Two blocks per spraying quadcopter, 2,000 a year, tie rotor arms to side rails: one at the nose, one turned 180° at the tail, where it goes round a hanging 210 × 82 mm battery, its corners rounded to 8 mm, centred at y −134 in that block's own axes (+134 on the craft). From the craft's centre at the frame's underside (mm, nose −y, top z 56; the tail block's axes turn with it), each takes arm spigots 44 across, 52 long, on both diagonals at z 28, shoulders at radius 277, M6 screws at 269; rails 25 × 50, outer faces x ±164, ends y −146, M6 at (±151.5, −99/−138); M4 for belly (±30/±142, −217), battery guides (±128, −119/−134/−149), plug (±31, −190), rear cover (±106, −206), parking forks (x ±171, y −98, z 14/42); M3 for deck (±128, −112; ±122, −200) and board (±36, −187/−213); M5 antennas at radius 251; leads at (±80, −200) and through 25 mm front ports (x ±62, z 33). Each rotor, at radius 865, lifts up to 228 N outdoors. The tank's 270 mm waist, its corners bevelled 28 mm across by 38 mm along, reaches into the nose block's U to y −102 and the tail block's to −88; its wider shoulders pass over both at z 58.

The arm spigots govern: 228 N × 588 mm is 134 N·m at each shoulder. Two walls in each horn take it as a couple, a 6 mm bulkhead inside and a 4.5 mm face outside. Their middles are 45 mm apart, so each sees about 3 kN.

So many seats at 2,000 a year suit die casting in A380. The block is a U-shaped tray, open below, so that the die draws straight and the battery hangs in the U. The other walls are 3 mm, but the cheeks are 4.5 to 5 mm as far as the bulkheads and each horn's side away from its rail is 4 mm; the roof is 3.5 mm, thickened to 6 mm over the rails and at the threads for the battery's guides and plug. Each horn's wall runs on beside its rail as a full-height cheek, and the block laps the rail by 70 mm.

The horn faces are cast 2 mm proud, then faced and bored to 44 mm. Fork seats stand square, without draft, so they need slides in the die. Stress at peak is estimated at 125 MPa against a yield of 160, so a load test comes before release.

The model, in CadQuery:

```python
"""Frame block."""

from math import cos, radians, tan
import cadquery as cq


def cosd(angle):
    return cos(radians(angle))


def tand(angle):
    return tan(radians(angle))


SIDES = (-1, 1)
PITCH = {3: 0.5, 4: 0.7, 5: 0.8, 6: 1.0}
CLEAR = {3: 3.4, 4: 4.5, 5: 5.5, 6: 6.2}
DIE_DRAFT = 1.5
FRAME_H = 56
ARM_H = FRAME_H / 2
ROOT_R = 277
RAIL_X, RAIL_W, RAIL_H, RAIL_END = 164, 25, 50, 146
RAIL_PLAY = 0.2
RAIL_IN, RAIL_MID = RAIL_X - RAIL_W, RAIL_X - RAIL_W / 2
RAIL_BOLT_Y = (99, 138)
CHEEK_X, FORK_X = 170.5, 171
BAY_X, BLOCK_END, BEAM_IN, BEAM_OUT, BAY_CORNER, TOE_X = 116, 76, 178, 222, 16, 128
BLOCK_WALL, BLOCK_ROOF, HORN_W, HORN_WALL, HORN_FACE, BULKHEAD = 3, 3.5, 60, 4, 4.5, 6
SPIGOT_D, SPIGOT_L, ROOT_SCREW_R, ANTENNA_R = 44, 52, 269, 251
BEAM_Y = (BEAM_IN + BEAM_OUT) / 2
RISER_X, RISER_D, PORT_X, PORT_Z, PORT_D = 80, 22, 62, 33, 25  # cable ways
BELLY_SCREWS = [(s * x, -(BEAM_OUT - 5)) for s in SIDES for x in (30, 142)]
DECK_SCREWS = [(s * x, -y) for s in SIDES for x, y in ((128, 112), (122, 200))]
SOCKET_SCREWS = [(s * 31, -190) for s in SIDES]
GUIDE_X, GUIDE_PITCH = 128, 30
REAR_BOSSES = [(s * 106, 206) for s in SIDES]
BATTERY_Y = 134
FORK_Y = 114
FORK_T = 18
FORK_SCREW_Y = 98
FORK_SCREW_Z = 14
HUB_HOLES = [(s * 36, t * 13) for s in SIDES for t in SIDES]
UP, DOWN = (0, 0, 1), (0, 0, -1)


def bore(at, along, d, depth, tap=0, tap_depth=0):
    """The cutter for a drilled hole, widened to the thread's size where it is tapped."""
    r = d / 2
    steps = [(tap / 2, 0), (tap / 2, tap_depth), (r, tap_depth)] if tap else [(r, 0)]
    outline = [(0, 0), *steps, (r, depth), (0, depth + 0.6 * r)]
    cutter = cq.Workplane("XZ").polyline(outline).close().revolve(360, (0, 0), (0, 1))
    return cutter.val().moved(cq.Location(cq.Plane(at, normal=along)))


def tapped(at, along, size, length, blind=False):
    """A coarse metric thread; a blind one is drilled three pitches deeper."""
    return bore(at, along, round(size - PITCH[size], 1), length + (3 if blind else 4) * PITCH[size], size, length + (0 if blind else 2) * PITCH[size])


def closed(corners):
    """A closed outline, run counter-clockwise."""
    if sum(a[0] * b[1] - a[1] * b[0] for a, b in zip(corners, corners[1:] + corners[:1])) < 0:
        corners = corners[::-1]
    return cq.Wire.makePolygon([cq.Vector(x, y, 0) for x, y in corners], close=True)


def prism(corners, height, draft=0, radius=0):
    """An upright block that narrows upward, its corners rounded if a radius is given."""
    sketch = cq.Sketch().face(closed(corners))
    if radius:
        sketch = sketch.vertices().fillet(radius)
    return cq.Workplane().placeSketch(sketch).extrude(height, taper=draft)


def hanging(corners, top, depth, draft, radius=0):
    """A block that narrows downward from its top."""
    return prism(corners, depth, draft, radius).mirror("XY").translate((0, 0, top))


def post(at, along, d, length, draft=0):
    """A round boss from a point; with draft it grows along its length."""
    at, along = cq.Vector(at), cq.Vector(along)
    if draft:
        solid = cq.Solid.makeCone(d / 2, d / 2 + length * tand(draft), length, at, along)
    else:
        solid = cq.Solid.makeCylinder(d / 2, length, at, along)
    return cq.Workplane(obj=solid)


def both_sides(part):
    """A part on the +x side together with its mirror image."""
    return part.mirror("YZ", union=True)


def oblong(x, y):
    return [(x[0], y[0]), (x[1], y[0]), (x[1], y[1]), (x[0], y[1])]


def symmetric(half):
    """An outline from its half on the +x side."""
    return half + [(-x, y) for x, y in reversed(half) if x]


def on_diagonal(r, aside, side=1):
    """Plan position at radius r on a front arm's line; aside counts toward the rail."""
    return side * (r + aside) * cosd(45), (aside - r) * cosd(45)


BLOCK_STOCK, FORK_SEAT = 2, (-FORK_Y - FORK_T / 2 - 1, 8 - FORK_SCREW_Y)
BLOCK_HOLES = [bore((s * RAIL_MID, -y, FRAME_H), DOWN, 6.6, 7) for s in SIDES for y in RAIL_BOLT_Y]
BLOCK_HOLES += [tapped((x, y, FRAME_H), DOWN, 3, FRAME_H - RAIL_H) for x, y in DECK_SCREWS + [(x, y - BEAM_Y) for x, y in HUB_HOLES]]
BLOCK_HOLES += [tapped((x, y, FRAME_H), DOWN, 4, FRAME_H - RAIL_H) for x, y in SOCKET_SCREWS]
BLOCK_HOLES += [tapped((s * GUIDE_X, k * GUIDE_PITCH / 2 - BATTERY_Y, FRAME_H), DOWN, 4, FRAME_H - RAIL_H) for s in SIDES for k in (-1, 0, 1)]
BLOCK_HOLES += [bore((x, -y, FRAME_H), DOWN, CLEAR[4], BLOCK_ROOF + 1) for x, y in REAR_BOSSES]
BLOCK_HOLES += [bore((*on_diagonal(ROOT_SCREW_R, 0, s), FRAME_H), DOWN, CLEAR[6], 8) for s in SIDES]
BLOCK_HOLES += [tapped((*on_diagonal(ANTENNA_R, 0, s), FRAME_H), DOWN, 5, 7) for s in SIDES]
BLOCK_HOLES += [tapped((x, y, 0), UP, 4, 10, blind=True) for x, y in BELLY_SCREWS]
BLOCK_HOLES += [tapped((s * FORK_X, -FORK_SCREW_Y, ARM_H + t * FORK_SCREW_Z), (-s, 0, 0), 4, FORK_X - RAIL_X) for s in SIDES for t in SIDES]
BLOCK_HOLES += [bore((s * PORT_X, -BEAM_OUT, PORT_Z), (0, 1, 0), PORT_D, 6) for s in SIDES]


def bay_side():
    """The block's outline from the horn along the cheek, round the toe and back to the beam."""
    return [(CHEEK_X, HORN_W / 2 / cosd(45) - CHEEK_X), (CHEEK_X, -BLOCK_END), (TOE_X, -BLOCK_END), (BAY_X, -BLOCK_END - BAY_CORNER),
            (BAY_X, BAY_CORNER - BEAM_IN), (BAY_X - BAY_CORNER, -BEAM_IN)]


def block_plan():
    face = ROOT_R + BLOCK_STOCK
    return symmetric([(face / cosd(45) - BEAM_OUT, -BEAM_OUT), on_diagonal(face, HORN_W / 2), *bay_side()])


def horn_patch(r, aside, side=1):
    return [on_diagonal(a, b, side) for a, b in oblong(r, aside)]


def block_outside():
    seat = (
        cq.Workplane()
        .box(BLOCK_WALL, FORK_SEAT[1] - FORK_SEAT[0], FRAME_H, centered=False)
        .translate((FORK_X - BLOCK_WALL, FORK_SEAT[0], 0))
    )
    return prism(block_plan(), FRAME_H, DIE_DRAFT, 3).union(both_sides(seat))


def block_casting():
    """A U-shaped tray, open below. Two bulkheads in each horn carry the arm's spigot; the horn's wall runs on beside the rail as a full-height cheek."""
    inner, way_half = ROOT_R - SPIGOT_L + 2, RAIL_W / 2 + RAIL_PLAY + RAIL_H * tand(DIE_DRAFT)
    rooms = cq.Sketch().face(closed(block_plan()).offset2D(-BLOCK_WALL, "intersection")[0])
    for s in SIDES:
        for r, aside in (((inner, inner + BULKHEAD), (-HORN_W / 2, HORN_W / 2)), ((ROOT_R - HORN_FACE, 300), (-40, 40)),
                         ((inner, 300), (-HORN_W / 2, HORN_WALL - HORN_W / 2))):
            rooms = rooms.face(closed(horn_patch(r, aside, s)), mode="s")
        x, aside = RAIL_MID + way_half, HORN_W / 2 - HORN_FACE
        cheek = [(FORK_X, -BLOCK_END), (x, -BLOCK_END), (x, aside / cosd(45) - x), on_diagonal(inner + 1, aside), on_diagonal(inner + 1, HORN_W / 2)]
        rooms = rooms.face(closed([(s * x, y) for x, y in cheek]), mode="s")
    rooms = rooms.push(BELLY_SCREWS).rect(8, 8, mode="s").reset().clean().vertices().fillet(2.5)

    rail_pad = oblong((98, 230), (-190, 10 - BLOCK_END))
    rail_rib = oblong((BAY_X, RAIL_IN - RAIL_PLAY), (2 - RAIL_END, 7 - RAIL_END))
    saddle = horn_patch((inner, ROOT_R), (-12, 12))
    rail_way = oblong((RAIL_MID - way_half, RAIL_MID + way_half), (-BLOCK_END - 12, 10 - BLOCK_END))
    hollow = (
        cq.Workplane()
        .placeSketch(rooms)
        .extrude(FRAME_H - BLOCK_ROOF, taper=DIE_DRAFT)
        .cut(both_sides(hanging(rail_pad, FRAME_H, FRAME_H - RAIL_H, 10)))
        .cut(both_sides(hanging(rail_rib, RAIL_H, RAIL_H / 2, DIE_DRAFT, 2)))
        .cut(both_sides(hanging(saddle, FRAME_H, 7, 10)))
        .union(both_sides(prism(rail_way, RAIL_H, DIE_DRAFT)))
        .union(both_sides(post((RISER_X, -BEAM_Y, FRAME_H), DOWN, RISER_D + 4, 5, 5)))
    )
    for x, y in SOCKET_SCREWS:
        hollow = hollow.cut(post((x, y, RAIL_H), UP, 9, FRAME_H - RAIL_H, 10))
    return block_outside().cut(hollow)


def make_frame_block():
    face, out = cq.Vector(*on_diagonal(ROOT_R, 0), ARM_H), cq.Vector(*on_diagonal(1, 0), 0)
    return (
        block_casting()
        .cut(both_sides(prism(horn_patch((ROOT_R, 300), (-40, 40)), FRAME_H)))
        .cut(both_sides(post(face, out * -1, SPIGOT_D, SPIGOT_L + 1)))
        .cut(both_sides(post(face - out * 0.5, out, SPIGOT_D, 1, 45)))
        .cut(cq.Workplane().newObject(BLOCK_HOLES))
    )


result = make_frame_block()
```
